- Carries an encoder's glass disc and a ring magnet on the rear end of a motor shaft. It turns at up to 5000 rpm, both ways, and must keep its angle to the rotor.
- Datum: rear face of the shaft's rear bearing, distances rearward.
- Bearing inner ring: 15 mm bore, 21.4 mm outside; a shoulder on it should reach at least 19.2 mm.
- Shaft stub: 6.98 mm, ending at 9 mm, with an M3 thread in its centre. A 2 mm pin 5.4 mm off the axis stands out to 2.7 mm.
- Housing: 21 mm hole, whose rear rim ends at 4.0 mm. Grease must not fly straight through to the disc.
- Disc: 26 mm, bore 9, 1 mm thick, front face at 13.3 mm. The magnet behind it has bore 9 and is 1.5 mm thick.
- A fixed circuit board lies at 17 mm.
- 12,000 a year.

Disc, bearing face and stub must all run true to one axis, so the hub is turned from 6061 bar.

A 20 mm nose bears on the inner ring and passes the housing's hole with 0.5 mm a side. Behind the hole a 23 mm collar, 0.3 mm from the rim, covers the gap, so there is no straight path for grease.

The 7 mm bore fits the stub with 0.02 mm of play. A 2.1 mm hole takes the pin and sets the angle. One M3 socket screw in the centre draws the hub against the bearing; its head sinks into a 6 mm recess and stays inside the hub.

The disc is bonded on a 14 mm shoulder at 13.3 mm. Its pilot is 8.8 mm in a 9 mm bore, which leaves play to centre the disc by its tracks before the glue sets. The hub ends at 16 mm, 1 mm short of the board.

The model, in FreeCAD:

```python
"""Encoder hub. z = 0 lies on the bearing's rear face and z runs forward, so distances rearward are negative.

Sizes that end in _Z are places on the motor's axis, counted from its front mounting face; the bearing's rear face is at -81 there.
"""

import math
import FreeCAD as App
import Part
from FreeCAD import Vector

FRONT_SEAM_Z = -11.5
FRAME_LENGTH = 65
REAR_SEAM_Z = FRONT_SEAM_Z - FRAME_LENGTH
REAR_BEARING_Z = -81
BRACKET_THICK = 7
BACK_Z = REAR_SEAM_Z - BRACKET_THICK
BOSS_HIGH = 1.5
DRILL_POINT = 140
STUB_D = 7
STUB_END_Z = -90
HUB_NOSE_D, HUB_COLLAR_D, HUB_BODY_D, HUB_PILOT_D = 20, 23, 14, 8.8  # the nose covers the 6202's least abutment of 19.2; the disc is centred by its tracks, in the play on the pilot
STOP_GAP, HUB_COLLAR_T, HUB_END_Z, HUB_SCREW_Z = 0.3, 1.5, -97, -93.5
HUB_SCREW_HOLE = 3.4
HUB_SCREW_SEAT = 6
HUB_PIN_AT = (0, 5.4)
HUB_PIN_HOLE = 2.1
HUB_PIN_DEEP = 3.5
DISC_Z = -94.3


def revolved(profile):
    """A body of revolution about z, from points (radius, z)."""
    points = [Vector(r, 0, z) for r, z in profile]
    face = Part.Face(Part.makePolygon(points + points[:1]))
    return face.revolve(Vector(0, 0, 0), Vector(0, 0, 1), 360)


def blind_hole(d, deep):
    """A drilled hole that goes down from z = 0, and its point."""
    return revolved([(0, 0), (d / 2, 0), (d / 2, -deep), (0, -deep - d / 2 / math.tan(math.radians(DRILL_POINT / 2)))])


HUB_COLLAR_Z = BACK_Z - BOSS_HIGH - STOP_GAP


def hub_outside():
    """Points (radius, z), from the face that bears on the bearing's inner ring, which is z = 0."""
    steps = [(HUB_NOSE_D - 0.6, REAR_BEARING_Z), (HUB_NOSE_D, REAR_BEARING_Z - 0.3), (HUB_NOSE_D, HUB_COLLAR_Z), (HUB_COLLAR_D, HUB_COLLAR_Z),
             (HUB_COLLAR_D, HUB_COLLAR_Z - HUB_COLLAR_T), (HUB_BODY_D, HUB_COLLAR_Z - HUB_COLLAR_T), (HUB_BODY_D, DISC_Z), (HUB_PILOT_D, DISC_Z),
             (HUB_PILOT_D, HUB_END_Z + 0.3), (HUB_PILOT_D - 0.6, HUB_END_Z)]
    return [(d / 2, z - REAR_BEARING_Z) for d, z in steps]


def hub_inside():
    steps = [(STUB_D + 0.6, REAR_BEARING_Z), (STUB_D, REAR_BEARING_Z - 0.3), (STUB_D, STUB_END_Z - 1), (HUB_SCREW_HOLE, STUB_END_Z - 1),
             (HUB_SCREW_HOLE, HUB_SCREW_Z), (HUB_SCREW_SEAT, HUB_SCREW_Z), (HUB_SCREW_SEAT, HUB_END_Z)]
    return [(d / 2, z - REAR_BEARING_Z) for d, z in steps]


pin_hole = blind_hole(HUB_PIN_HOLE, HUB_PIN_DEEP)
hub = revolved(hub_outside() + hub_inside()[::-1])
hub = hub.cut(pin_hole.translated(Vector(*HUB_PIN_AT, 0)))

result = hub
Part.show(result)
```
